Turn a motor's rotation into a 4 mm stroke at 3,000 rpm. All distances are from the motor's face.

The shaft is 5 mm across and 21 mm long, with a flat 2 mm from its axis. A spacer ends at 7 mm, and your part sits against it. The motor's screw heads reach 5.2 mm. The connecting rod runs on a ball bearing, 12 mm bore, 24 mm outside, 6 mm wide, centred at 20 mm. Housing walls are 18.5 mm from the shaft axis, with one 5 mm access hole for a key at 11 mm.

The rod pulls with 92 N and the torque reaches 0.18 Nm. To keep the pump quiet, offset the equivalent of 23 g riding at the crank radius. 3,000 a year.

Half the stroke gives a throw of 2 mm. That is small enough for the 5 mm shaft bore to fit inside the 12 mm journal, leaving 1.5 mm of metal at the thinnest side. Crankpin and counterweight can then be one piece of S235 steel, whose density keeps the weight small.

The 12.01 mm journal is turned, for a light press in the bearing. A 15 mm shoulder locates the inner ring, and three punched lugs lock it. The fan-shaped weight is then milled, and the offset bore is made in a jig that locates on the journal.

The weight is 8 mm thick with a 15.25 mm radius. After subtracting the journal's own offset, and with its set screw in, it gives about 46 g·mm, which matches 23 g at 2 mm. It sweeps 14.4 mm, 4 mm inside the housing, and clears the screw heads by 1.8 mm. An M4 set screw through it, in line with the access hole, bears on the shaft's flat.

The model, in build123d:

```python
"""Eccentric. The origin is on the journal's axis, where weight and shoulder meet: z = 0 lies 15 mm from the motor's face, and +z points away from the motor."""

from math import radians, sin, tan
from build123d import *

LEAD_IN = 0.3
STAKE_RIM, STAKE_W, STAKE_LUG = 1, 2, 0.5  # metal left standing beyond a bearing ring, and the lugs punched from it
THROW = 2
SHAFT_D = 5
BEARING_BORE = 12
BEARING_W = 6
TIGHT = 0.01
SHOULDER_D, SHOULDER_H, WEIGHT_R, WEIGHT_T, HUB_R, FAN = 15, 2, 15.25, 8, 8, 30  # balances what turns, and half of what goes up and down
UP = (Align.CENTER, Align.CENTER, Align.MIN)
CUT = Mode.SUBTRACT


def counterweight_outline():
    """A fan about the journal's axis that spreads toward +y, where the shaft lies."""
    apex, far = HUB_R / sin(radians(FAN)), 2 * WEIGHT_R
    with BuildSketch() as fan:
        Polygon((0, -apex), ((far + apex) * tan(radians(FAN)), far), (-(far + apex) * tan(radians(FAN)), far), align=None)
        fillet(fan.vertices().sort_by(Axis.Y)[0], HUB_R)
        Circle(WEIGHT_R, mode=Mode.INTERSECT)
    return fan.sketch


def eccentric_blank():
    with BuildPart() as eccentric:
        extrude(counterweight_outline(), amount=WEIGHT_T, dir=(0, 0, -1))
        Cylinder(SHOULDER_D / 2, SHOULDER_H, align=UP)
        Cylinder((BEARING_BORE + TIGHT) / 2, SHOULDER_H + BEARING_W + STAKE_RIM, align=UP)
        chamfer(eccentric.edges().sort_by(Axis.Z)[-1], LEAD_IN)
        with Locations(Pos(0, THROW, -WEIGHT_T) * Rot(180, 0, 0)):
            CounterSinkHole(SHAFT_D / 2, SHAFT_D / 2 + LEAD_IN, counter_sink_angle=90)
        with Locations((0, THROW, -WEIGHT_T / 2)):
            Cylinder(2, WEIGHT_R, rotation=(-90, 0, 0), align=UP, mode=CUT)  # M4
    return eccentric.part


blank = eccentric_blank()
face = Plane.XY.offset(SHOULDER_H + BEARING_W + STAKE_RIM)
d = BEARING_BORE
way = 1

with BuildPart() as part:
    add(blank)
    for side, depth, mode in ((-way, STAKE_LUG / 2, CUT), (way, STAKE_RIM - STAKE_LUG / 2, Mode.ADD)):
        with Locations(face.offset(-depth)), PolarLocations(d / 2 + side * STAKE_LUG / 3, 3, 30):
            Box(4 / 3 * STAKE_LUG, STAKE_W, STAKE_LUG, mode=mode)

result = part.part
```
